This piece closes the top of a small combat robot that also drives upside down on its wheels. Measure x forward from the tub's rear face, y from the centre line.

- Tub: 137 long, 180 wide, front corners R13.
- M3 inserts: at x = 4.5, y = 0, ±29, ±47; at y = ±85, x = 28.5, 69.5, 110.5; at x = 132, y = ±30.5, ±54. Five screws must suffice.
- Wheels 48 across stand up through it. Axles are at x = 17.5 and 101.5, 17 below the rim; each wheel fills y = 63.5 to 77 on its side.
- A lifting arm, y = -4.5 to 13.5, rises through it; its back comes to x = 74. A removable lock needs y = 6 to 24, from x = 71 forward.
- The gear right of the arm, y = -12.5 to -4.5, should be covered as far as the arm allows.
- Motors at x = 5 to 30, y = ±8 to ±50, need air.
- Three a year.

The wheels stand 7 mm above the rim, and the lid must stay below them when the robot is inverted. A 2.5 mm plate leaves 4.5 mm. It also takes M3 countersunk heads flush, with 0.8 mm of straight hole below the cone.

We laser-cut it from 6061-T6, then drill and countersink all fifteen holes. At three a year a flat sheet needs no tool.

The front wheels get windows of 42 x 16, which clear each wheel by 1 mm inboard and 1.5 mm outboard. The rear wheels reach behind the tub, so their notches are open to the rear. Ears beside them run out to y = ±99.5.

One slot serves arm and lock. It runs from x = 70 to the front edge and from y = -5.5 to 25, 1 mm clear on each side, and leaves all but 1 mm of the gear's width covered. Six vents, 3 mm wide at 45 degrees, lie over the motors.

The part in build123d (millimetres):

```python
"""Lid."""

import math
from build123d import *

SIDES = (-1, 1)  # right, left
CLEAR = {2: 2.4, 2.5: 2.9, 3: 3.4, 4: 4.5}  # clearance holes
SINK = {2.5: 5, 3: 6.72, 4: 8.96}  # 90 degree heads, ISO 10642
TUB_L, TUB_W, TUB_CORNER = 137, 180, 13
BAY_HALF = 25
REAR_X, WHEELBASE = 17.5, 84
FRONT_X = REAR_X + WHEELBASE
WELL_L, WELL_Y, WELL_R = 42, (62.5, 78.5), 2.5
LID_T = 2.5
EAR_X, EAR_Y = (23, 31, 48), 99.5
SLOT_X, SLOT_Y = 70, (-5.5, BAY_HALF)
REAR_HOLE_X, REAR_HOLE_Y = 4.5, (29, 47)
SIDE_HOLE_X, SIDE_HOLE_PITCH, SIDE_HOLE_Y = 69.5, 41, 85
FRONT_HOLE_X, FRONT_HOLE_Y = 132, (30.5, 54)
LID_SCREWS = [(REAR_HOLE_X, 0)] + [(x, s * y) for s in SIDES for x, y in ((SIDE_HOLE_X, SIDE_HOLE_Y), (FRONT_HOLE_X, FRONT_HOLE_Y[0]))]
LID_HOLES = (LID_SCREWS + [(REAR_HOLE_X, s * y) for s in SIDES for y in REAR_HOLE_Y] + [(FRONT_HOLE_X, s * FRONT_HOLE_Y[1]) for s in SIDES]
             + [(SIDE_HOLE_X + k * SIDE_HOLE_PITCH, s * SIDE_HOLE_Y) for s in SIDES for k in (-1, 1)])
VENT_AT, VENT_W, VENT_LONG, VENT_SHORT, VENT_PITCH, VENT_ANGLE = (18.5, 18), 3, 33, 18.5, 7.5, 45
DOWN = (Align.CENTER, Align.CENTER, Align.MAX)


def polar(r, degrees, about=(0, 0)):
    return (about[0] + r * math.cos(math.radians(degrees)), about[1] + r * math.sin(math.radians(degrees)))


def turned(point, degrees, origin=(0, 0)):
    """A point of a frame that stands at origin, turned by degrees."""
    return polar(point[1], degrees + 90, polar(point[0], degrees, origin))


def rounded_outline(corners):
    """A face through corners (x, y) or (x, y, radius)."""
    ends = []
    for before, corner, after in zip(corners[-1:] + corners[:-1], corners, corners[1:] + corners[:1]):
        p = Vector(corner[:2])
        if len(corner) == 2:
            ends.append([p])
            continue
        a, b = (Vector(before[:2]) - p).normalized(), (Vector(after[:2]) - p).normalized()
        half, r = math.acos(a.dot(b)) / 2, corner[2]
        ends.append([p + a * (r / math.tan(half)), p + (a + b).normalized() * (r / math.sin(half) - r), p + b * (r / math.tan(half))])
    edges = []
    for this, following in zip(ends, ends[1:] + ends[:1]):
        if len(this) == 3:
            edges.append(Edge.make_three_point_arc(*this))
        edges.append(Edge.make_line(this[-1], following[0]))
    face = Face(Wire(edges))
    return face if face.normal_at().Z > 0 else -face


def bores(places, d, depth, lead_in=0):
    """Flat-bottomed holes that go in against the z of their places."""
    with Locations(*places):
        Cylinder(d / 2, depth, align=DOWN, mode=Mode.SUBTRACT)
        if lead_in:
            Cone(d / 2, d / 2 + lead_in, lead_in, align=DOWN, mode=Mode.SUBTRACT)


def countersinks(places, thread, depth):
    bores(places, CLEAR[thread], depth, (SINK[thread] - CLEAR[thread]) / 2)


def lid_outline():
    half, well = TUB_W / 2, REAR_X + WELL_L / 2
    left = [(0, WELL_Y[0], 1), (well, WELL_Y[0], WELL_R), (well, WELL_Y[1], WELL_R), (EAR_X[0], WELL_Y[1], WELL_R), (EAR_X[0], EAR_Y, 2),
            (EAR_X[1], EAR_Y, 10), (EAR_X[2], half, 10), (TUB_L, half, TUB_CORNER)]
    slot = [(TUB_L, SLOT_Y[1], 1), (SLOT_X, SLOT_Y[1], 0.5), (SLOT_X, SLOT_Y[0], 0.5), (TUB_L, SLOT_Y[0], 1)]
    with BuildSketch() as outline:
        add(rounded_outline(left + slot + [(x, -y, r) for x, y, r in left[::-1]]))
        for s in SIDES:
            with Locations((FRONT_X, s * sum(WELL_Y) / 2)):
                RectangleRounded(WELL_L, WELL_Y[1] - WELL_Y[0], WELL_R, mode=Mode.SUBTRACT)
            for k, length in ((-1, VENT_SHORT), (0, VENT_LONG), (1, VENT_SHORT)):
                with Locations(turned((0, k * VENT_PITCH), s * VENT_ANGLE, (VENT_AT[0], s * VENT_AT[1]))):
                    SlotOverall(length, VENT_W, rotation=s * VENT_ANGLE, mode=Mode.SUBTRACT)
    return outline.sketch


with BuildPart() as lid:
    extrude(lid_outline(), amount=LID_T)
    countersinks([Pos(x, y, LID_T) for x, y in LID_HOLES], 3, LID_T)

result = lid.part
```
